Design the bracket that hangs one clamp on the rim of a robot gripper's body. Zero is the rim's top at the clamp's mounting face; y runs inward, z up.

The rim is 9 mm thick and begins at y 9. It has M5 threads at (x, y) = (±19, 28) and (0, 18), and 4 mm dowels at (±9, 27). A plastic pad hangs under it; its two M5 screws pass down at (±19, 17), and the pad's front edge reaches under your part at z −72.

The clamp's housing has a flange 44 mm wide and 5 mm thick, from z −10 to −72, with its back at y 0. Four M5 screws hold it at x ±16, z −22 and −60, and it must slide ±1 mm in height. A finger 9.8 mm wide reaches through at y 0 to 9, from z −66 down.

The clamp pulls down with up to 310 N. Build 42 a year.

The load hangs in front of the rim and the screws lie on top of it, so the part is an angle: a 10 mm plate on the rim and a leg in front, 54 mm wide. I mill it from 6061-T6 and anodise it.

A channel 44.2 mm wide and 5 mm deep keeps the flange square while it slides, with chamfers at its mouth. Behind it the leg is 9 mm thick, which gives the M5 screws their thread.

An 18 mm slot forks the leg from its foot up to z −20. The finger needs only the lower end; the rest saves weight. Each prong is 18 mm wide, or 13 mm beside its M5 threads, where 310 N in tension is 1.3 MPa. Taken at the flange's middle, the pull lies 7 mm in front of the leg's middle and bends the prongs too: 2170 N·mm on 351 mm³ is 6.2 MPa. That makes 7.5 MPa in all, where 6061-T6 yields at about 275 MPa.

The dowel holes are reamed 0.05 mm over size, so the bracket slips onto its dowels. With the leg's back at y 9, where the rim begins, there would be no gap, and a rim milled 0.1 mm proud would hold the bracket off them. So I mill the leg's back 0.3 mm deep, to y 8.7, from the plate down to z −16. The dowels stand 6 mm above the rim, so as they enter the plate the rim still lies behind the leg down to z −15. The pad's screw heads sink into counterbores 6 mm deep.

CAD program (CadQuery, mm):

```python
"""Angle bracket."""

import cadquery as cq

M3 = 3
M4 = 4
M5 = 5
M6 = 6
CLEAR = {M3: 3.4, M4: 4.5, M5: 5.5, M6: 6.6}
COUNTERBORE = {M4: 8, M5: 10, M6: 11}
DOWEL = 4
SLIP = 0.05
FORK_LEAD = 0.5
FLANGE_W = 44
FLANGE_T = 5
FLANGE_FOOT = -72
FLANGE_X = 16
FLANGE_SCREWS_Z = (-22, -60)
BRACKET_W, BRACKET_T, BRACKET_BACK, LEG_T, CHANNEL_PLAY = 54, 10, 33, 9, 0.2
LEG_GAP, LEG_GAP_Z = 18, -29  # the leg is forked behind the cam housing, for the finger's tip and to save weight
LEG_RELIEF, LEG_RELIEF_Z = 0.3, -16  # the leg's back stands clear of the rim's front, so that the dowels alone place the bracket
RIM_SCREWS = [(-19, 28), (0, 18), (19, 28)]
RIM_DOWELS = [(-9, 27), (9, 27)]
PAD_SCREWS = [(-19, 17), (19, 17)]
SUNK = 6  # depth of an M5 counterbore

FLANGE_SCREWS = [(x, z) for x in (-FLANGE_X, FLANGE_X) for z in FLANGE_SCREWS_Z]
CHANNEL_W = FLANGE_W + CHANNEL_PLAY


def channel(*profile):
    """A bar of that side profile, with the channel and threads for a cam housing."""
    housing = cq.Workplane("XY", origin=(0, -FLANGE_T, 0)).box(
        CHANNEL_W, FLANGE_T, -2 * FLANGE_FOOT, centered=(True, False, True)
    )
    gap = (
        cq.Workplane("XZ", origin=(0, 0, FLANGE_FOOT))
        .slot2D(2 * (LEG_GAP_Z - FLANGE_FOOT) + LEG_GAP, LEG_GAP, 90)
        .extrude(-LEG_T)
    )
    threads = cq.Workplane("XZ").pushPoints(FLANGE_SCREWS).circle(M5 / 2).extrude(-LEG_T)
    return (
        cq.Workplane("YZ")
        .polyline(profile)
        .close()
        .extrude(BRACKET_W / 2, both=True)
        .cut(housing)
        .edges("|Z")
        .edges("<Y")
        .filter(lambda e: abs(e.Center().x) < BRACKET_W / 2 - 1)
        .chamfer(FORK_LEAD)
        .cut(gap)
        .cut(threads)
    )


bracket = (
    channel((-FLANGE_T, FLANGE_FOOT), (LEG_T, FLANGE_FOOT), (LEG_T, LEG_RELIEF_Z), (LEG_T - LEG_RELIEF, LEG_RELIEF_Z), (LEG_T - LEG_RELIEF, 0),
            (BRACKET_BACK, 0), (BRACKET_BACK, BRACKET_T), (-FLANGE_T, BRACKET_T))
    .edges("|Z")
    .edges(">Y")
    .fillet(3)
    .faces(">Z")
    .workplane(origin=(0, 0, BRACKET_T))
    .pushPoints(RIM_SCREWS)
    .hole(CLEAR[M5])
    .pushPoints(RIM_DOWELS)
    .hole(DOWEL + SLIP)
    .pushPoints(PAD_SCREWS)
    .cboreHole(CLEAR[M5], COUNTERBORE[M5], SUNK)
)

result = bracket
```
